Our hexacopter finds its landing pad with a small downward sensor, and this part holds that sensor on one leg. One per aircraft, 50 a year.

The leg is a 14 mm tube that runs down and outboard, 30° from vertical. Put the datum on its axis, with x outboard and z up; the ground is 155 mm below.

The sensor is a disc, 33 mm in diameter and 11 mm high, weighing 16 g. Its 12 mm camera lens stands 2 mm below the lower face. Its lower face must be level and look straight down, clear of the leg. It has M2.5 threads in opposite sides, on the y axis through its centre, 5 mm above the lower face. A 2.8 mm cable leaves the middle of its top and continues up the leg.

The pod must stay adjustable along and around the leg. Expect rain, rotor vibration and landings at three times gravity.

The load is trivial: 16 g at three times gravity is half a newton. The work is in turning a leaning tube into a level seat, with a way for the cable. Nylon powder printing makes that in one piece, without supports or a tool.

A sleeve of 22 mm outside diameter and 30 mm length grips the leg. Its bore is 14.2 mm, and a 1.2 mm slit runs its full length. One M3 bolt through ears on the outboard side closes it, so loosening that bolt frees the pod to slide or turn.

From the sleeve the body swells to a 42 mm rim. The sensor's centre lies 21 mm inboard and 20 mm to the side, which leaves about 21 mm between the sensor and the leg at the level of its face. The pocket is 33.4 mm wide and 11 mm deep, so the sensor's face sits flush and only its lens stands out. Two M2.5 screws enter from the sides through sunk seats. Above the pocket, a cone leads to a 7 mm cable way.

The cable way opens upwards with a gap of 2.1 mm all round the cable. Left open, it would let rain run in and stand on the sensor, just where the cable leaves it. So once the sensor is screwed in, the top 5 mm of the way is filled with neutral-cure silicone, smoothed off along the slope around it so that water runs off. Let it cure before the aircraft flies. To change the sensor, cut the silicone out first, because the cable comes out with it.

The model, in build123d:

```python
"""Sensor pod."""

from build123d import *

M3_CLEAR = 3.4
LEG_D = 14
LEG_LEAN = 30
SLIT = 1.2
SOCKET_D = 22
PINCH_X = 15
PINCH_W = 10
SENSOR_AT = (-21, 20, -35)
SENSOR_D = 33
SENSOR_H = 11
SENSOR_SEAT = 19
CUT, UP = Mode.SUBTRACT, (Align.CENTER, Align.CENTER, Align.MIN)
Y = Vector(0, 1, 0)


def facing(at, along):
    return Plane(at, z_dir=along).location


SENSOR_CLAMP = Rot(0, -LEG_LEAN, 0)  # in the pod's frame: z up the leg, x outboard
SENSOR_SCREWS = [facing(Vector(SENSOR_AT) + (0, j * SENSOR_SEAT, 5), j * Y) for j in (-1, 1)]


def pad(x0, x1, y0, y1, z0, z1, mode=Mode.ADD):
    with Locations(((x0 + x1) / 2, (y0 + y1) / 2, (z0 + z1) / 2)):
        Box(abs(x1 - x0), abs(y1 - y0), abs(z1 - z0), mode=mode)


def boss(places, d, z0, z1, mode=Mode.ADD):
    """A cylinder from z0 to z1 along the z of each place."""
    with Locations(*places):
        with Locations((0, 0, z0)):
            Cylinder(d / 2, z1 - z0, align=UP, mode=mode)


def bore(places, d, z0, z1):
    boss(places, d, z0, z1, CUT)


def pinch_ear(place, slit_from=-18):
    """Ears, bolt hole and slit of a pinch clamp round the leg, which runs along the place's z."""
    with Locations(place):
        pad(0, PINCH_X + 4.5, -PINCH_W / 2, PINCH_W / 2, -6, 6)
        bore([facing((PINCH_X, 0, 0), Y)], M3_CLEAR, -PINCH_W / 2, PINCH_W / 2)
        pad(0, 2 * PINCH_X, -SLIT / 2, SLIT / 2, slit_from, 18, CUT)


with BuildPart() as pod:
    for at, d in ((SENSOR_AT, 42), ((-19, 19, -20), 38), ((-13, 16, -5), 27), ((-7, 11, 5), 14)):
        with BuildSketch(Plane(at)):
            Circle(d / 2)
    loft()
    boss([SENSOR_CLAMP], SOCKET_D, -15, 15)
    pinch_ear(SENSOR_CLAMP)
    bore([SENSOR_CLAMP], LEG_D + 0.2, -40, 40)
    bore([SENSOR_AT], SENSOR_D + 0.4, 0, SENSOR_H)
    with Locations(Vector(SENSOR_AT) + (0, 0, SENSOR_H)):
        Cone(14, 5, 12, align=UP, mode=CUT)
    bore([SENSOR_AT], 7, 0, 50)  # cable way, its top 5 mm filled with silicone round the cable
    bore(SENSOR_SCREWS, 2.9, -5, 0)
    bore(SENSOR_SCREWS, 5.5, 0, 4)

result = pod.part
```
